The robot's controller sits in a printed case that lies on its side, its mouth facing forward. It needs a lid that keeps out dust and showers.

Datum is the middle of the mouth. The case measures 210 × 87 outside with 8 mm corners, and the mouth is 182 × 75 with 4 mm corners. That leaves a flat land 14 mm wide at the ends and 6 along the sides. M4 threaded inserts sit in the end lands, 99.5 mm to each side and 25 above and below. Sealing is by 3 × 3 mm closed-cell foam strip, which wants squeezing to 2.

A battery stands 27 mm in front of the case and stays put. It covers the upper insert on the robot's left; the underside of its cradle is 11 mm above the mouth's middle there. The lid has to come forward about 5 mm and then straight up past it. Nothing loads it but the foam. Two a year.

Getting out past the battery shapes this lid: it may be at most 22 mm deep, and it can have no lip reaching into the mouth. I make it 20 deep with a flat sealing face, and let the screws locate it.

The foam lies in a groove 3.6 wide and 2 deep round the opening. When lid and case meet, the 3 mm strip is squeezed to exactly 2, however hard the screws are turned.

The side lands are too narrow for screws, so 199 mm of each long side is held only by its ends. There the lid's edge is 6 mm wide and nearly its full depth, which keeps it stiff against the foam. The top is 2 mm thick.

At the screws the rim is 8 mm thick, with notches open to the ends for the heads. It is printed in PETG on its top, so the groove faces up and needs no support.

The upper screw on the robot's left can't sit 25 mm above the middle like its neighbour on the right. It would have 27 - 8 - 4 = 15 mm between its head and the battery, and the 20 mm short arm of a 3 mm key needs 18. So its hole and notch are 25 mm lower, level with the mouth's middle, where the key's long arm passes under the battery and the short arm swings below. I ask the case's designer to move that insert down the same 25 mm. This leaves the foam's upper corner there 40 mm above the screw; the lid's end edge, 14 mm wide and 20 deep, carries the squeeze up to it.

CAD program (CadQuery, mm):

```python
"""Case lid. Origin in the middle of the mouth; z points forward, y up and x to the robot's left."""

import math
import cadquery as cq

BOTH = (1, -1)
CLEAR = {3: 3.4, 4: 4.5, 5: 5.5, 6: 6.6, 12: 12.5}  # clearance holes by thread
GASKET_T = 3
FOAM_FITTED = 2 / 3
GROOVE_BAND = (1.2, 4.8)
RIM_W = 6
RIM_T = 8
MOUTH_R = 4
CASE_L = 210
CASE_W = 87
CASE_R = 8
CASE_LID_H = 20
WALL = 2
CASE_MOUTH = (CASE_L - 28, CASE_W - 2 * RIM_W)
CASE_SCREWS = [(s * (CASE_L / 2 - 5.5), y) for s, ys in zip(BOTH, ((0, -25), (25, -25))) for y in ys]  # the upper left one is lowered, so that its key passes under the battery


def patch(length, width, r, height):
    return cq.Workplane("XY").rect(length, width).extrude(height).edges("|Z").fillet(r)


def round_mouth(mouth, band, height):
    """The strip round a housing's mouth, between two distances from it."""
    inner, outer = (
        patch(mouth[0] + 2 * offset, mouth[1] + 2 * offset, MOUTH_R + offset, height) for offset in band
    )
    return outer.cut(inner)


lid = patch(CASE_L, CASE_W, CASE_R, CASE_LID_H).faces(">Z").edges().fillet(CASE_R - 1)
lid = lid.cut(cq.Workplane("XY").pushPoints(CASE_SCREWS).circle(CLEAR[4] / 2).extrude(RIM_T))
lid = lid.cut(patch(*CASE_MOUTH, MOUTH_R, CASE_LID_H - WALL))
lid = lid.cut(round_mouth(CASE_MOUTH, GROOVE_BAND, GASKET_T * FOAM_FITTED))
for x, y in CASE_SCREWS:  # notches for the screws' heads
    notch = patch(4.5 + 12, 2 * 4.5, 4, CASE_LID_H)
    lid = lid.cut(notch.translate((x + math.copysign((12 - 4.5) / 2, x), y, RIM_T)))

result = lid
```
